Needed: the shaft that takes a small brushless motor's torque into a planetary gear. Datum: the motor's mounting face, z = 0, with the motor toward -z.

1. Three planets with 21 teeth, module 0.8, run 15.6 mm from the axis between z = -37.5 and -28.5. The fixed ring round them has 60 teeth.
2. The planet carrier's face lies at z = -28 and turns at another speed.
3. Bearing 6001 (bore 12 mm) sits from z = -48 to -40, and bearing 608 (bore 8 mm) from -97 to -90.
4. The rotor, with a 12 mm bore, is pressed on between z = -83 and -48, from the tail.
5. Peak torque is 1.36 N m. Speed is 2,600 rpm driven and up to 7,200 rpm when the cart is towed.
6. The gears run in grease. 600 a year.

Centre distance and planets leave a sun of 18 teeth: 0.8 x (18 + 21) / 2 = 15.6 mm. It is small enough to cut straight into the shaft, which saves a joint and keeps the teeth true to the bearings.

The bar is 16MnCr5, turned, hobbed and case-hardened, with both bearing seats ground. Strength isn't the issue: 1.36 N m gives 4 MPa of shear in the 12 mm length, and each planet takes 63 N.

The diameters step down toward the tail, 16, 12 and 8 mm, so bearing and rotor go on from one end. The sun's end face at z = -40 is the shoulder for the 6001. The teeth's root, 12.4 mm, lies just above the 12 mm seat, so the hob runs out without touching it. The sun ends at -28.5, half a millimetre clear of the carrier.

The part in CadQuery (millimetres):

```python
"""Rotor shaft."""

from math import acos, cos, degrees, pi, radians, tan
import cadquery as cq

PLANET_MODULE = 0.8
SUN_TEETH = 18
PLANET_W = 9
BACKLASH = 0.08
MOTOR_END = -94
CAP_PILOT = 4
RING_W = 10
RING_Z = -38
LIP_T = 2
BEARING_FIT = 0.008
BEARINGS = {"608": (8, 22, 7), "6001": (12, 28, 8)}  # bore, outside, width


def polar(radius, angle):
    return radius * cos(radians(angle)), radius * sin_deg(angle)


def sin_deg(angle):
    return cos(radians(90 - angle))


def tooth_flank(module, teeth, tip, root, thinned):
    """Radius and half angle of a 20 degree involute tooth, from root to tip."""
    pitch = module * teeth / 2
    base, start = pitch * cos(radians(20)), pitch - root * module
    involute = lambda r: tan(acos(base / r)) - acos(base / r)
    half = lambda r: degrees((pi * module / 2 - thinned) / (2 * pitch) + involute(pitch) - involute(max(r, base)))
    low, high = max(base, start), pitch + tip * module
    radii = [start] * (start < base) + [low + (high - low) * k / 4 for k in range(5)]
    return [(r, half(r)) for r in radii]


def gear_outline(sketch, module, teeth, tip=1, root=1.25, thinned=BACKLASH):
    """Involute teeth, the first of them on +X."""
    flank = tooth_flank(module, teeth, tip, root, thinned)
    for k in range(teeth):
        rising, falling = ([polar(r, 360 * k / teeth + way * a) for r, a in flank] for way in (-1, 1))
        sketch = sketch.lineTo(*rising[0]) if k else sketch.moveTo(*rising[0])
        if len(flank) > 5:
            sketch = sketch.lineTo(*rising[1])
        sketch = (
            sketch.threePointArc(rising[-3], rising[-1])
            .lineTo(*falling[-1])
            .threePointArc(falling[-3], falling[-5])
        )
        if len(flank) > 5:
            sketch = sketch.lineTo(*falling[0])
    return sketch.close()


def tip_radius(module, teeth):
    return module * (teeth + 2) / 2


def cut_teeth(blank, module, teeth, start, end):
    ring = cq.Workplane("XY", origin=(0, 0, start)).circle(tip_radius(module, teeth) + 1)
    return blank.cut(gear_outline(ring, module, teeth, tip=1.1).extrude(end - start))


SHAFT_D = BEARINGS["6001"][0]
PLANET_Z = RING_Z + (RING_W - PLANET_W) / 2
TAIL_Z = MOTOR_END + CAP_PILOT  # inner face of the end cap
SUN_Z = (RING_Z - LIP_T, PLANET_Z + PLANET_W)


def rotor_shaft_blank():
    tip, (bore, _, width) = tip_radius(PLANET_MODULE, SUN_TEETH), BEARINGS["608"]
    tail, seat = (bore + BEARING_FIT) / 2, (SHAFT_D + BEARING_FIT) / 2
    return (
        cq.Workplane("XZ")
        .polyline([
            (0, TAIL_Z - width),
            (tail - 0.4, TAIL_Z - width),
            (tail, TAIL_Z - width + 0.4),
            (tail, TAIL_Z),
            (seat - 0.5, TAIL_Z),
            (seat, TAIL_Z + 0.5),
            (seat, SUN_Z[0]),
            (tip, SUN_Z[0]),
            (tip, SUN_Z[1] - 0.5),
            (tip - 0.5, SUN_Z[1]),
            (0, SUN_Z[1]),
        ])
        .close()
        .revolve(360, (0, 0), (0, 1))
    )


result = cut_teeth(rotor_shaft_blank(), PLANET_MODULE, SUN_TEETH, *SUN_Z)
```
